We need the spray tank of a hexacopter, hung under its frame. Datum: the aircraft's centre and the frame's underside; x forward, depths downward.

- Holds 10 L of crop spray and drains to one low point.
- Eight M5 screws come down through the frame at (±148, ±60) and (±126, ±102). The tank's top is 3 mm down.
- Landing-gear loops leave 300 mm of width. Cross tubes of 12 mm run at x = ±178, 114.5 mm deep.
- A pump hangs from the rear one; keep above 105 mm depth at x = -165 and 142 mm at x = -146.
- Filler: bought S60 x 4 screw cap with a vent valve, 66 mm across, turned by hand in front of the frame's edge at x = 232.
- Outlet: bought weld-on boss, 34 mm flange, 24 mm hole, on a flat place.
- Carries 98 N of liquid. Sun and chemicals, 40 °C.
- 240 a year.

HDPE stands farm chemicals and, in a UV-stabilised grade, the sun; at 240 a year rotomoulding makes a closed vessel of this size with a cheap mould, parted along the keel. The back recess is an 8 mm undercut to the two halves, so the mould needs a third piece there that draws backward. It likes even walls and large rounds, so I use 3 mm and 28 mm.

The body is 368 x 276 mm and 153 mm deep. Its floor slopes from front, back and sides to a flat sump, which clears pump and cross tubes and takes the outlet at x = -45. The floor's rear edge is 87 mm deep, so at x = -165 the floor lies 98.5 mm deep, 6.5 mm above the pump's limit. With the edge 5 mm lower only 2.3 mm would be left, and a rotomoulded wall can warp and sag by more; the higher edge costs under 0.1 L. Upright recesses, 10 mm deep in the sides and 8 mm in the back, stiffen the flat walls.

The filler stands on a spout at x = 299, which leaves 34 mm between cap and frame. Its thread is moulded on and its mouth cut to 44 mm. Eight 7 mm holes in the top take sealed M5 rivet nuts, at about 13.5 N each with the tank's own 1 kg.

I estimate 11.1 L to the roof, spout included. The top 10 mm, about 0.8 L, lies above the spout's roof and can trap air, which would leave 10.3 L, so the fill needs testing.

CAD program (CadQuery, mm):

```python
"""Tank. z points up from 270 mm below the frame's underside, so a depth in the brief is 270 - z."""

import cadquery as cq

LOWER_Z = 270
TANK_WALL, TANK_TOP, TANK_HALF, TANK_ROUND = 3, LOWER_Z - 3, 138, 28
TANK_FLOOR = [(-184, 183), (-70, 114), (-20, 114), (184, 166)]  # the rear edge is high, to clear the pump
TANK_CHINE_Z, TANK_KEEL_HALF = 172, 75
RECESS_ROUND, RECESS_BLEND = 35, 10  # the back recess's blend ends on the round of the floor's rear edge
RECESSES = [(90, TANK_HALF - 10, 184), (270, TANK_HALF - 10, 184), (180, 176, 100)]  # angle, distance of the floor, width
SPOUT_HALF, SPOUT_TOP, SPOUT_LOW, SPOUT_ROUND, SPOUT_BLEND = 36, 257, (206, 232), 10, 2
FILLER_X, FILLER_D, FILLER_TOP, FILLER_PITCH, FILLER_BORE = 299, 57, 273, 4, 44
THREAD_H = 1.5
THREAD_LOW = -10.5
THREAD_TURNS = 2
OUTLET_X = -45
OUTLET_D = 24
TANK_SCREWS = [(sx * x, sy * y) for x, y in ((148, 60), (126, 102)) for sx in (-1, 1) for sy in (-1, 1)]  # under the frame's eight screws
RIVET_NUT_D = 7


def new_edges(body, *parts):
    """The edges of a body that lie on no edge of the parts it was made from."""
    old = cq.Compound.makeCompound([edge for part in parts for edge in part.edges().vals()])
    return body.edges().filter(lambda e: cq.Vertex.makeVertex(*e.positionAt(0.5).toTuple()).distance(old) > 1e-3)


def shrunk(plane, corners, by):
    return cq.Workplane(plane).polyline(corners).close().offset2D(-by, "intersection")


def tank_vessel(inset):
    """A hopper that drains to its sump, with every edge rounded."""
    keel = TANK_FLOOR[1][1]
    side = shrunk("XZ", [*TANK_FLOOR, (TANK_FLOOR[-1][0], TANK_TOP), (TANK_FLOOR[0][0], TANK_TOP)], TANK_ROUND)
    half = [(TANK_KEEL_HALF, keel), (TANK_HALF, TANK_CHINE_Z), (TANK_HALF, TANK_TOP)]
    front = shrunk("YZ", [*half, *[(-y, z) for y, z in reversed(half)]], TANK_ROUND)
    core = side.extrude(TANK_HALF, both=True).intersect(front.extrude(FILLER_X, both=True), clean=True)
    shells = core.solids().shell(TANK_ROUND - inset, kind="arc").val().Shells()
    outer = max(shells, key=lambda s: s.BoundingBox().DiagonalLength)
    return cq.Workplane(obj=cq.Solid.makeSolid(outer))


def tank_recessed(inset):
    """Upright recesses stiffen both sides and the back."""
    recesses = cq.Workplane()
    for angle, floor, width in RECESSES:
        recesses = recesses.union(
            cq.Workplane()
            .box(80 + 2 * inset, width + 2 * inset, LOWER_Z, centered=(True, True, False))
            .edges("|Z")
            .fillet(RECESS_ROUND + inset)
            .translate((floor + 40, 0, 0))
            .rotate((0, 0, 0), (0, 0, 1), angle)
        )
    vessel = tank_vessel(inset)
    body = vessel.cut(recesses)
    return new_edges(body, vessel, recesses).fillet(RECESS_BLEND - inset)


def tank_spout(inset):
    root, tip = TANK_FLOOR[-1][0] - 30, FILLER_X + SPOUT_HALF + 1
    half = SPOUT_HALF - inset
    side = (
        cq.Workplane("XZ")
        .polyline([(root, SPOUT_LOW[0] + inset), (tip, SPOUT_LOW[1] + inset), (tip, TANK_TOP), (root, TANK_TOP)])
        .close()
        .extrude(SPOUT_HALF + 1, both=True)
    )
    spout = (
        cq.Workplane()
        .moveTo(root, -half)
        .lineTo(FILLER_X, -half)
        .threePointArc((FILLER_X + half, 0), (FILLER_X, half))
        .lineTo(root, half)
        .close()
        .extrude(SPOUT_TOP - inset)
        .intersect(side)
    )
    spout = spout.faces("<Z").edges("not <X").fillet(SPOUT_ROUND - inset)
    spout = spout.faces(">Z").edges("not <X").fillet(5 - inset)
    neck = (
        cq.Workplane(origin=(FILLER_X, 0, FILLER_TOP - inset))
        .circle(FILLER_D / 2 - inset)
        .extrude(-(FILLER_TOP - SPOUT_TOP + 4))
    )
    body = spout.union(neck)
    if inset:
        body = new_edges(body, spout, neck).fillet(inset)
    return body


def ridge(base_r, crest_r, z, base_w, crest_w):
    """One turn of the filler's thread, from its start at height z."""
    helix = cq.Wire.makeHelix(FILLER_PITCH, FILLER_PITCH, base_r, center=cq.Vector(0, 0, z))
    return (
        cq.Workplane("XZ")
        .polyline([(base_r, z - base_w / 2), (crest_r, z - crest_w / 2), (crest_r, z + crest_w / 2), (base_r, z + base_w / 2)])
        .close()
        .sweep(cq.Workplane(obj=helix), isFrenet=True)
    )


NECK_RIDGE = ridge(FILLER_D / 2 - 0.3, FILLER_D / 2 + THREAD_H, THREAD_LOW, 2.2, 0.8)


def tank_body(inset=0):
    vessel, spout = tank_recessed(inset), tank_spout(inset)
    body = vessel.union(spout)
    body = new_edges(body, vessel, spout).fillet(SPOUT_BLEND + inset)
    for turn in range(0 if inset else THREAD_TURNS):
        body = body.union(NECK_RIDGE.translate((FILLER_X, 0, FILLER_TOP + turn * FILLER_PITCH)))
    return body


TANK_HOLES = [((FILLER_X, 0, FILLER_TOP), FILLER_BORE), ((OUTLET_X, 0, TANK_FLOOR[1][1]), OUTLET_D), *[((x, y, TANK_TOP), RIVET_NUT_D) for x, y in TANK_SCREWS]]

tank = tank_body().cut(tank_body(TANK_WALL))
for spot, d in TANK_HOLES:
    tank = tank.cut(cq.Workplane(origin=spot).circle(d / 2).extrude(TANK_WALL + 1, both=True))

result = tank
```
